A roller table brings wooden panels to a trimming machine. Four of these parts join its upper and lower side rails.

- Heights from the floor: top of the lower rail 215.8 mm, underside of the upper rail 710.2 mm. Both rails are welded steel tubes, 50.8 mm wide, one above the other.
- Worst load on one part: 4 kN down, and 600 N along the table when a panel runs against its stop.
- The table has no diagonals along its length, so these parts must keep it from leaning.
- They may not stand out sideways beyond the rails, because covers and pipes run there.
- Yearly need: 48.

The two rails fix the length at 494.4 mm. What remains to choose is the section, and the lean along the table decides it.

I use S235 box tube of 50.8 × 76.2 mm with a 3.2 mm wall. The 50.8 mm side matches the rails' width, so nothing stands out. The 76.2 mm side lies along the table, where no diagonal helps.

Held at both ends, the part sees 600 N × 494 / 2 = 148 Nm. With a section modulus of about 15 cm³ that is 10 MPa. The downward load adds 5 MPa.

Both ends are sawn square and welded to the rails. There are no holes and no other operation.

The model, in build123d:

```python
"""Table leg, drawn lying down: X runs up from the top of the lower rail, and Z lies along the table."""

import math
from collections import namedtuple
from build123d import *

LIGHT = 6.35
WALL = 3.175


def box(w, h, wall=WALL):
    return {"type": "box", "w": w, "h": h, "wall": wall, "r": 2 * wall}


MEDIUM = 50.8
STOUT = 76.2
DEEP = 101.6
THROUGH = (-6000, 6000)
FOOT_TOP = 165
Chain = namedtuple("Chain", "link teeth tip inner outer tooth width")  # ISO 606; radii on its sprocket, width over the pins
CHAIN_10B = Chain(15.875, 20, 54.1, 43.4, 58.1, 9.1, 19.6)  # 20 teeth give each loop an even number of links
Section = namedtuple("Section", "name d length pitch z rail_z tooth comb motor_angle motor_bay")
TABLE = Section("Table", 133.35, 1180, 15 * CHAIN_10B.link, 923, 761, 100, LIGHT, -55, (-24, 341))
TABLE_TOP, LOW_RAIL_TOP = TABLE.rail_z + DEEP / 2, FOOT_TOP + MEDIUM
NORMAL = {"X": (1, 0, 0), "Y": (0, 1, 0), "Z": (0, 0, 1)}


def point(axis, uv, level):
    """Across X a sketch reads (y, z), across Y (x, z), across Z (x, y)."""
    u, v = uv
    return {"X": (level, u, v), "Y": (u, level, v), "Z": (u, v, level)}[axis]


def outline(*corners):
    """A polygon; a corner's third number is its radius."""
    with BuildSketch() as sketch:
        Polygon(*[c[:2] for c in corners], align=None)
        for x, y, radius in (c for c in corners if len(c) == 3):
            fillet(sketch.vertices().sort_by_distance((x, y, 0))[0], radius)
    return sketch.sketch


def profile(section):
    """The section of a stock bar."""
    kind, wall = section["type"], section.get("wall", 0)
    w, h = section.get("w", 0), section.get("h", 0)
    with BuildSketch() as sketch:
        if kind == "rect":
            Rectangle(w, h)
        elif kind == "box":
            RectangleRounded(w, h, section["r"])
            RectangleRounded(w - 2 * wall, h - 2 * wall, section["r"] - wall, mode=Mode.SUBTRACT)
        elif kind == "hex":
            RegularPolygon(section["af"] / 2, 6, major_radius=False)
        elif kind == "angle":
            Polygon((0, 0), (w, 0), (w, wall), (wall, wall), (wall, h), (0, h), align=None)
        elif kind == "channel":
            Rectangle(w, h, align=(Align.CENTER, Align.MIN))
            with Locations((0, wall)):
                Rectangle(w - 2 * wall, h, align=(Align.CENTER, Align.MIN), mode=Mode.SUBTRACT)
        else:
            Circle(section["d"] / 2)
            if wall:
                Circle(section["d"] / 2 - wall, mode=Mode.SUBTRACT)
    return sketch.sketch


def prism(axis, sketch, span, mode=Mode.ADD):
    plane = {"X": Plane.YZ, "Y": Plane.XZ, "Z": Plane.XY}[axis]
    low, high = sorted(span)
    extrude(Pos(point(axis, (0, 0), low)) * plane.location * sketch, amount=high - low, dir=NORMAL[axis], mode=mode)


def stock(section, length, mitres=(0, 0)):
    """A sawn length along X, from 0. A mitre moves its end by tan(mitre) times y."""
    prism("X", profile(section), (-200, length + 200) if any(mitres) else (0, length))
    if any(mitres):
        start, end = (150 * math.tan(math.radians(m)) for m in mitres)
        prism("Z", outline((-start, -150), (length - end, -150), (length + end, 150), (start, 150)), THROUGH, Mode.INTERSECT)


with BuildPart() as part:
    stock(box(MEDIUM, STOUT), TABLE_TOP - DEEP - LOW_RAIL_TOP)

result = part.part
```
